- Carries and drives one wheel of a small robot car.
- Datum: gearbox mid-plane on the shaft's axis, z toward the wheel (mm).
- Wheel side: must fit common hobby wheels, 5.4 round, 3.7 over two flats, ending at z 18.4. Wheel load: 4 N at z 27, and 4 N sideways, 32.5 from the axis.
- Inner side: a speed disc fits on the same flats beyond z -9.9. A battery box stands at z -17.
- Bearings: a bore of 5.52 from z 8.1 to 9.9; another from z -9.4 (5.21) to -1.3 (5.38). The lid's inside face is at z 8.1.
- A loose gear turns on it from z -1.2 (bore 5.38) to 5.4 (bore 5.52).
- Driven by a 12-tooth pinion, module 0.5, shift +0.5, 11.25 away, z 5 to 8; this stage reduces 2.75:1.
- Torque: 0.11 N m at stall, 240 rpm, greased.
- Make 20,000 a year.

A separate gear would need a joint good for 0.11 N m, so shaft and gear are one acetal moulding. The ratio gives 33 teeth, shifted by -0.5 to suit the pinion. The gear is 2.2 mm wide, inside the pinion's 3 mm. A tooth takes 110 / 8.25 = 13 N at stall, and the roots are rounded at 0.2 mm.

The mould parts at the gear's face, so the shaft tapers from the gear both ways by 0.6 degrees a side, as the bores do on the inner side. That leaves 5.2 mm on the round at the wheel's end; the flats there stay parallel. A 7.2 mm collar bears on the lid with 0.1 mm of play.

Bending is worst where the wheel's flats begin, at z 9.9: 4 N x 17 mm + 4 N x 32.5 mm = 198 N mm on a section modulus of about 10 mm³, or 20 MPa. Acetal bears that even with a core 1.6 to 2 mm across right through, which evens out the walls. The gate sits on the inner end, where nothing bears, 1.1 mm off the battery box.

The part in CadQuery (millimetres):

```python
"""Output shaft."""

import math
import cadquery as cq

BOX_T = 18.8
BOX_FLOOR = 1.3
RUNNING_DRAFT = 0.6
SHAFT_BOSS_D = 7.2
MODULE, PRESSURE_ANGLE, BACKLASH = 0.5, 20, 0.1
OUTPUT_WHEEL = (33, -0.5, 1.25, 1.2)
ROOT_R = 0.4 * MODULE  # rounds the roots of the teeth
OUTPUT_Z = 5.5
OUTPUT_FACE_W = 2.2
END_PLAY = 0.1
SHAFT_D = 5.4
SHAFT_FLATS = 3.7
SHAFT_OUT = 9
SHAFT_CORE_D = 1.6
SHAFT_IN = 6.5  # its free end, which carries the gate's vestige, stays 1.1 off the battery box
RUNNING_SLOPE = math.tan(math.radians(RUNNING_DRAFT))


def polar(radius, degrees):
    return radius * math.cos(math.radians(degrees)), radius * math.sin(math.radians(degrees))


def turned(*corners):
    """A turned shape, from (radius, z) corners."""
    return cq.Workplane("XZ").polyline(corners).close().revolve(360, (0, 0), (0, 1))


def tooth_half_angle(gear, radius):
    """Half of an involute tooth's thickness at that radius, in radians."""
    teeth, shift, *_ = gear
    pitch, pressure = MODULE * teeth / 2, math.radians(PRESSURE_ANGLE)
    there = math.acos(min(1, pitch * math.cos(pressure) / radius))
    thickness = MODULE * (math.pi / 2 + 2 * shift * math.tan(pressure)) - BACKLASH / 2
    return thickness / 2 / pitch + math.tan(pressure) - pressure - math.tan(there) + there


def gear_wheel(gear, z, width, root_radius):
    """Spur teeth, one of them on +x."""
    teeth, shift, addendum, dedendum = gear
    root, tip = MODULE * (teeth / 2 + shift - dedendum), MODULE * (teeth / 2 + shift + addendum)
    start = max(root, MODULE * teeth / 2 * math.cos(math.radians(PRESSURE_ANGLE)))
    middle, step = (2 * start + tip) / 3, 360 / teeth

    def at(r, k, side):
        return polar(r, k * step + side * math.degrees(tooth_half_angle(gear, r)))

    outline = cq.Workplane("XY", origin=(0, 0, z)).moveTo(*at(start, 0, -1))
    for k in range(teeth):
        outline = (
            outline.threePointArc(at(middle, k, -1), at(tip, k, -1))
            .lineTo(*at(tip, k, 1))
            .threePointArc(at(middle, k, 1), at(start, k, 1))
            .lineTo(*at(root, k, 1))
            .lineTo(*at(root, k + 1, -1))
            .lineTo(*at(start, k + 1, -1))
        )
    return (
        outline.close()
        .extrude(width)
        .edges("|Z")
        .sort(lambda e: math.hypot(e.Center().x, e.Center().y))[: 2 * teeth]
        .fillet(root_radius)
    )


def journal_radius(z):
    """The shaft tapers away from its gear, for draft, and so do the bores of the inner bearing and the loose gear."""
    return SHAFT_D / 2 - max(OUTPUT_Z - z, z - OUTPUT_Z - OUTPUT_FACE_W, 0) * RUNNING_SLOPE


low, high, shoulder, flat = -BOX_T / 2 - SHAFT_IN, BOX_T / 2 + SHAFT_OUT, BOX_T / 2 + 0.5, SHAFT_FLATS / 2

shaft = turned(
    (0, low),
    (journal_radius(low) - 0.3, low),
    *[(journal_radius(z), z) for z in (low + 0.3, OUTPUT_Z, OUTPUT_Z + OUTPUT_FACE_W, high - 0.3)],
    (journal_radius(high) - 0.3, high),
    (0, high),
)

# flats of the free end, for a speed disc
disc_flat = (
    cq.Workplane("XZ")
    .polyline([
        (flat, -shoulder),
        (SHAFT_D, -shoulder),
        (SHAFT_D, low),
        (flat + (low + shoulder) * RUNNING_SLOPE, low),
    ])
    .close()
    .extrude(SHAFT_D, both=True)
)
# flats that drive the wheel
wheel_flat = (
    cq.Workplane("XZ")
    .polyline([
        (flat, shoulder),
        (SHAFT_D, shoulder),
        (SHAFT_D, high),
        (flat - 0.3, high),
        (flat, high - 0.8),
    ])
    .close()
    .extrude(SHAFT_D, both=True)
)
for tool in (disc_flat, wheel_flat):
    shaft = shaft.cut(tool).cut(tool.mirror("YZ"))

shaft = shaft.union(gear_wheel(OUTPUT_WHEEL, OUTPUT_Z, OUTPUT_FACE_W, ROOT_R))

# thrust collar
shaft = shaft.union(
    cq.Workplane("XY", origin=(0, 0, OUTPUT_Z))
    .circle(SHAFT_BOSS_D / 2)
    .extrude(BOX_T / 2 - BOX_FLOOR - END_PLAY - OUTPUT_Z)
)

# cored from both ends
shaft = shaft.cut(
    turned(
        (0, low),
        *[(SHAFT_CORE_D / 2 + abs(z) * RUNNING_SLOPE, z) for z in (low, 0, high)],
        (0, high),
    )
)

result = shaft
```
